Where each of two hoses joins a burette's valve, a cap must cover the tube fitting, hold the hose's sleeve upright and stop a twisted hose from unscrewing the fitting. Distances run outward along the port's axis from the valve's middle. The fitting's round grip spans 22 to 32 mm and tapers from 17.6 to 17.4 mm in diameter. The casing round it ends at 25 mm, and its hole is 22.8 mm across, with a notch at the bottom 3.3 mm wide that reaches 12.8 mm from the axis. A 2.4 mm tube turns upward inside the grip's hollow end, leaves it at 31 mm through a notch in the rim, which is set uppermost, and enters a 6 mm sleeve. The cap is pushed on by hand after the tube has been laid, and pulled off for service. It is splashed with dilute acid and alkali; 3,000 are needed a year.

Pushing on over a tube that already points up decides the shape: the cap needs a slot from its mouth to its neck. The slot is 2.8 mm wide for the 2.4 mm tube. Polypropylene resists the splashes and gives enough for a press fit.

The bore has the grip's taper and is about 0.09 mm tighter in diameter, so it holds without a clip. The body is 21 mm across, with 1.75 mm of wall at the mouth; 21 small ribs give fingers a hold and stay inside the 22.8 mm hole.

A key 3 mm wide reaches 12.5 mm below the axis and lies in the casing's notch from 22 to 24.6 mm. The hose's twist thus goes into the casing, not the thread.

The neck, with a 6 mm bore for the sleeve, rises to 18 mm above the axis. It lies across the mould's opening, so one slide forms neck and slot together.

CAD program (CadQuery, mm):

```python
"""Tube lock."""

from math import radians, tan
import cadquery as cq

DRAFT = 0.6
CASING_R = 25
LOCK_D = 22
LOCK_X = (22, 36)
LOCK_NECK_X = 31
LOCK_TOP = 18
SLEEVE_D = 6
GRIP_D = 17.5
LOCK_KEY = (3, 12.5)


def slope(degrees):
    return tan(radians(degrees))


def pin(d, tip, root, x_dir, draft=DRAFT):
    """A boss or a cored hole: d across at its tip, widening toward its root."""
    way = cq.Vector(*root) - cq.Vector(*tip)
    plane = cq.Plane(tip, x_dir, way)
    if not draft:
        return cq.Solid.makeCylinder(d / 2, way.Length).moved(plane.location)
    return cq.Solid.makeCone(d / 2, d / 2 + way.Length * slope(draft), way.Length).moved(plane.location)


def lock_bore(x):
    return GRIP_D / 2 - (x - LOCK_X[0]) * slope(DRAFT)


def lock_neck_bore():
    return pin(SLEEVE_D, (0, 6, LOCK_NECK_X), (0, 60, LOCK_NECK_X), (0, 0, -1), 0)


def make_tube_lock():
    """Along z like the grip, with the sleeve's neck toward +y."""
    mouth, end, r = *LOCK_X, LOCK_D / 2 - 0.5

    profile = (
        cq.Sketch()
        .polygon([(0, mouth), (r, mouth), (r - 0.15, end - 1.5), (r - 2, end - 0.2), (0, end + 0.3), (0, mouth)])
        .vertices(cq.selectors.NearestToPointSelector((r - 2, end - 0.2, 0)))
        .fillet(3)
    )
    body = cq.Workplane("YZ").placeSketch(profile).revolve(360, (0, 0, 0), (0, 1, 0))

    rib = pin(1.4, (0, 0, end - 1.6), (0, 0, mouth), (-1, 0, 0))
    ribs = cq.Workplane("XY").polarArray(r - 0.25, 120, 300, 21).eachpoint(lambda loc: rib.moved(loc))

    # the casing takes the hose's twist
    key = cq.Workplane("XY", origin=(0, -LOCK_KEY[1], mouth)).box(
        LOCK_KEY[0], LOCK_KEY[1] + 1 - r, CASING_R - 0.4 - mouth, centered=(True, False, False)
    )
    neck = pin(8.4, (0, LOCK_TOP, LOCK_NECK_X), (0, 7, LOCK_NECK_X), (0, 0, -1))

    bore = (
        cq.Workplane("XZ")
        .polyline([(0, mouth), (lock_bore(mouth), mouth), (lock_bore(end - 2), end - 2), (0, end - 1.7)])
        .close()
        .revolve(360, (0, 0, 0), (0, 1, 0))
    )
    # passes over the laid tube
    slot = cq.Workplane("XY", origin=(0, 0, mouth)).box(
        2.8, 30, LOCK_NECK_X - mouth, centered=(True, False, False)
    )

    lock = body.union(ribs).union(key).union(neck)
    return lock.cut(bore).cut(slot).cut(lock_neck_bore(), clean=False)


result = make_tube_lock()
```
